A hollow actuator rod pushes and pulls a tilting platform through a pinned joint. This part is the fork on the rod's end.

Positions are from the pin's centre; the rod's end face is 50 mm away.
- Rod: 45 mm outside, internal M36 × 1.5 thread, 19 mm deep, in a 22 mm socket
- The rod is free to turn about its axis, so the fork may end at any angle
- Pin 14 mm in two flanged bushes: 16 mm outside, 12 mm long, 22 × 1 mm flange inside the fork
- Block on the pin: 37.9 mm wide; the opposite fork sweeps 36.2 mm round the pin
- Peak load 13.6 kN along the rod, both ways, with no side thrust on the ears
- The ball screw also puts up to 24 N·m of torque through the joint with the rod, which must not work loose
- 360 a year, indoor use

Since the rod can turn, the fork simply screws into it; no flange or fixed angle is needed. It is turned from 42CrMo4 bar with an M36 × 1.5 stud 18 mm long, then milled.

The 68 mm disc bears on the rod's end face. An M5 thread through the disc, 20.5 mm off centre, takes a set screw that presses on the rod's end face. It presses with about 4 kN, which at a friction of 0.12 holds only some 19 of the 24 N·m. So the stud is also set with thread locker: at just 3 MPa over its 1,700 mm² of thread, 18 mm from the axis, that holds 92 N·m.

The slot is 40 mm wide for the block and bush flanges, and its floor lies 37 mm from the pin's centre to clear the 36.2 mm sweep. The 13 mm floor left over gives the set screw its thread.

The ears are 12 mm thick and 28 mm wide round the 16 mm seats. Each carries 6.8 kN over 141 mm², or 48 MPa. The 33.75 mm relief behind the stud's thread sees only 15 MPa.

The part in FreeCAD (millimetres):

```python
"""Rod yoke."""

import math

import FreeCAD as App
import Part
from FreeCAD import Vector

YOKE_D, YOKE_FLATS, YOKE_SEAT, FORK_DEPTH, FORK_W, EAR_BLEND = 68, 64, 50, 37, 40, 8.5
SMALL_EAR = 14
SMALL_BUSH_D = 16  # ISO 3547 flanged, PTFE lined, for an f7 pin in an H7 seat
SEAT_LEAD_IN = 0.5
YOKE_LOCK_R = 20.5  # a set screw in the rod yoke bears on the rod's end
FINE = 1.5
ROD_SOCKET = 36
ROD_THREAD_L = 18


def yoke_blank(ear, stud):
    # a turned outline: (diameter, z), z rising
    outline = [*stud, (YOKE_D - 2, -YOKE_SEAT), (YOKE_D, -YOKE_SEAT + 1), (YOKE_D, ear)]
    points = [Vector(d / 2, 0, z) for d, z in outline]
    points += [Vector(0, 0, ear), Vector(0, 0, stud[0][1]), points[0]]
    half_section = Part.Face(Part.makePolygon(points))
    return half_section.revolve(Vector(0, 0, 0), Vector(0, 0, 1), 360)


def threaded_stud(d, pitch, length, ear):
    tip, relief, root = -YOKE_SEAT - length, -YOKE_SEAT - 2 * pitch, d - 1.5 * pitch
    stud = [(root, tip), (d, tip + 0.75 * pitch), (d, relief), (root, relief), (root, -YOKE_SEAT)]
    return yoke_blank(ear, stud)


FORK_FLOOR = YOKE_SEAT - FORK_DEPTH


def ear_outline(ear, x):
    """Seen along the pin: the ear, blended into the yoke's disc."""
    root, wide = -FORK_DEPTH, YOKE_D / 2 + 1
    near = EAR_BLEND * (1 - math.sqrt(0.5))

    def line(a, b):
        return Part.LineSegment(Vector(x, *a), Vector(x, *b)).toShape()

    def arc(a, b, c):
        return Part.Arc(Vector(x, *a), Vector(x, *b), Vector(x, *c)).toShape()

    edges = [
        line((-wide, root), (-ear - EAR_BLEND, root)),
        arc((-ear - EAR_BLEND, root), (-ear - near, root + near), (-ear, root + EAR_BLEND)),
        line((-ear, root + EAR_BLEND), (-ear, 0)),
        arc((-ear, 0), (0, ear), (ear, 0)),
        line((ear, 0), (ear, root + EAR_BLEND)),
        arc((ear, root + EAR_BLEND), (ear + near, root + near), (ear + EAR_BLEND, root)),
        line((ear + EAR_BLEND, root), (wide, root)),
        line((wide, root), (wide, -3 * YOKE_SEAT)),
        line((wide, -3 * YOKE_SEAT), (-wide, -3 * YOKE_SEAT)),
        line((-wide, -3 * YOKE_SEAT), (-wide, root)),
    ]
    return Part.Face(Part.Wire(edges))


blank = threaded_stud(ROD_SOCKET, FINE, ROD_THREAD_L, SMALL_EAR)
profile = ear_outline(SMALL_EAR, -YOKE_FLATS / 2).extrude(Vector(YOKE_FLATS, 0, 0))
piece = blank.common(profile)

fork = Part.makeBox(FORK_W, 2 * YOKE_D, YOKE_D, Vector(-FORK_W / 2, -YOKE_D, -FORK_DEPTH))
piece = piece.cut(fork)

seats = [Part.makeCylinder(SMALL_BUSH_D / 2, YOKE_D, Vector(-YOKE_D / 2, 0, 0), Vector(1, 0, 0))]
for side in (-1, 1):
    seats.append(Part.makeCone(SMALL_BUSH_D / 2 + SEAT_LEAD_IN, SMALL_BUSH_D / 2, SEAT_LEAD_IN,
                               Vector(side * FORK_W / 2, 0, 0), Vector(side, 0, 0)))
holes = [Part.makeCylinder(5 / 2, FORK_FLOOR + 1, Vector(0, YOKE_LOCK_R, -FORK_DEPTH + 0.5), Vector(0, 0, -1))]
for hole in seats + holes:
    piece = piece.cut(hole)

result = piece.removeSplitter()
Part.show(result)
```
